- Softens the lower waist belt of a walking exoskeleton against the wearer's belly.
- Belt: 80 mm wide and 3 mm thick, centred 125 mm above the hip axis. Its inner face runs flat across the front for 96 mm, then turns back at a radius of 115 mm on each side.
- The belt opens at the front. Its inner end stops 45 mm to one side of the middle and must not be felt. The cushion may be attached to this end only. Past it, the belt's outer end, which laps over it, lies 4 mm further out.
- Cover the belly beyond the flat, and let the belt's lower edge not cut in when the wearer bends.
- Load: up to about 2,000 N for moments, if this belt alone reacts the 123 Nm peaks of both hip drives, as when the wearer stands up.
- Worn over clothing for two hours; sweat.
- 100 a year.

Two hours of sweat call for a pad that breathes, so I use 5 mm spacer fabric. It is cut flat and takes the waist's curve when sewn to the belt's inner end.

The cushion covers the 96 mm flat, then follows the curve for 30° on each side and ends in 14 mm tails. That makes about 239 mm along the inner face, well past the belt's end, so the cushion bridges the 4 mm step there. A wearing test must show that the step isn't felt when the fabric is pressed thin.

It is 104 mm high and sits with its middle 110 mm above the hips. It thus reaches 27 mm below the belt, where the edge would dig in when the wearer bends. At the top it stops 3 mm short of the belt's edge.

The peak of 2,000 N over the belt-backed area, 230 × 77 mm as seen from the front, is about 113 kPa, for moments only; comfort needs a wearing test. Corners of R12 keep the ends from curling.

The part in build123d (millimetres):

```python
"""Belly cushion. The origin lies 110 above the middle of the hip axis, level with the cushion's middle; y points backward and z up."""

from collections import namedtuple
from math import radians, tan
from build123d import *

LEAD_IN = 0.5
TORSO_HALF = 163
TORSO_FRONT = -160
TORSO_FRONT_R = 115
BELLY_PAD_W = 104
BELLY_PAD_T = 5
CUSHION_WING = 30
PITCH = {3: 0.5, 4: 0.7, 5: 0.8, 6: 1, 8: 1.25}
DRILL_POINT = 140


def pilot_of(h):
    """Diameter and full depth of the drilled hole under a tapped, reamed or plain one."""
    if h.kind == "tap":
        return h.d - PITCH[h.d], h.depth + 2 * PITCH[h.d]
    return (round(h.d - 0.2, 1), h.depth + 0.8) if h.kind == "ream" else (h.d, h.depth)


def half_section(points):
    with BuildSketch(Plane.XZ) as section:
        with BuildLine():
            Polyline(*points, close=True)
        make_face()
    return section.sketch


def cut_holes(holes):
    for h in holes:
        r, (step_d, top) = h.d / 2, h.step or (0, 0)
        mouth = h.sink / 2 or r + {"bore": LEAD_IN, "ream": 0.3}.get(h.kind, 0)
        points = [(0, 0), *([(step_d / 2, 0), (step_d / 2, -top)] if h.step else []), (mouth, -top), *([(r, r - mouth - top)] if mouth > r else []), (r, -h.depth)]
        if h.blind and h.kind != "bore":
            d, depth = pilot_of(h)
            points += [(d / 2, -h.depth), (d / 2, -depth)] * (h.kind != "drill") + [(0, -depth - d / 2 / tan(radians(DRILL_POINT / 2)))]
        else:
            points += [(0, -h.depth)]
        tool = Solid.revolve(half_section(points).face(), 360, Axis.Z)
        with Locations(*[Plane(p, z_dir=h.up) for p in h.at]):
            add(tool, mode=Mode.SUBTRACT)


def both(width, about=0):
    return about - width / 2, about + width / 2


Band = namedtuple("Band", "start heading legs t width corner", defaults=(0,))


def band_stations(band):
    """The frame (x along the strip, y to its inside) at the start and after each leg."""
    frames = [Pos(*band.start) * Rot(0, 0, band.heading)]
    for leg in band.legs:
        frames.append(frames[-1] * (Pos(0, leg[0]) * Rot(0, 0, leg[1]) * Pos(0, -leg[0]) if isinstance(leg, tuple) else Pos(leg, 0)))
    return frames


def band_section(band):
    frames = band_stations(band)
    with BuildSketch() as section:
        with BuildLine():
            for depth in (0, -band.t):
                for leg, a, b in zip(band.legs, frames, frames[1:]):
                    ends = [(f * Pos(0, depth)).position for f in (a, b)]
                    TangentArc(*ends, tangent=a.x_axis.direction) if isinstance(leg, tuple) else Line(*ends)
            for f in (frames[0], frames[-1]):
                Line(f.position, (f * Pos(0, -band.t)).position)
        make_face()
    return section.sketch


FRONT_FLAT = 2 * (TORSO_HALF - TORSO_FRONT_R)


def even_band(middle, heading, flat, wing, t, width, corner):
    """A band with the same wing on each side of a flat, from the middle of that flat."""
    end = band_stations(Band((0, 0), 0, [flat / 2, *wing], t, width))[-1].position
    start = Pos(*middle) * Rot(0, 0, heading) * Pos(-end.X, end.Y)
    return Band(tuple(start.position)[:2], heading - sum(leg[1] for leg in wing[::2]), [*wing[::-1], flat, *wing], t, width, corner)


BELLY_CUSHION = even_band((0, TORSO_FRONT + BELLY_PAD_T), 0, FRONT_FLAT, [(TORSO_FRONT_R - BELLY_PAD_T, CUSHION_WING), 14], BELLY_PAD_T, BELLY_PAD_W, 12)
band = BELLY_CUSHION
holes = ()
border = 0
open_start = False

frames = band_stations(band)
with BuildPart() as strip:
    extrude(band_section(band), band.width / 2, both=True)
    if band.corner:
        tips = [(f * Pos(0, -band.t / 2, z)).position for f in (frames[0], frames[-1])[open_start:] for z in both(band.width)]
        fillet([min(strip.edges(), key=lambda e: (e.center() - p).length) for p in tips], band.corner)
    if border:
        first = -1 if open_start else border
        legs = [band.legs[0] - first, *[(leg[0] - 0.2, leg[1]) if isinstance(leg, tuple) else leg for leg in band.legs[1:-1]], band.legs[-1] - border]
        window = band._replace(start=tuple((frames[0] * Pos(first, 0.2)).position), legs=legs, t=band.t + 0.4)
        extrude(band_section(window), band.width / 2 - border, both=True, mode=Mode.SUBTRACT)
    cut_holes(holes)

result = strip.part
```
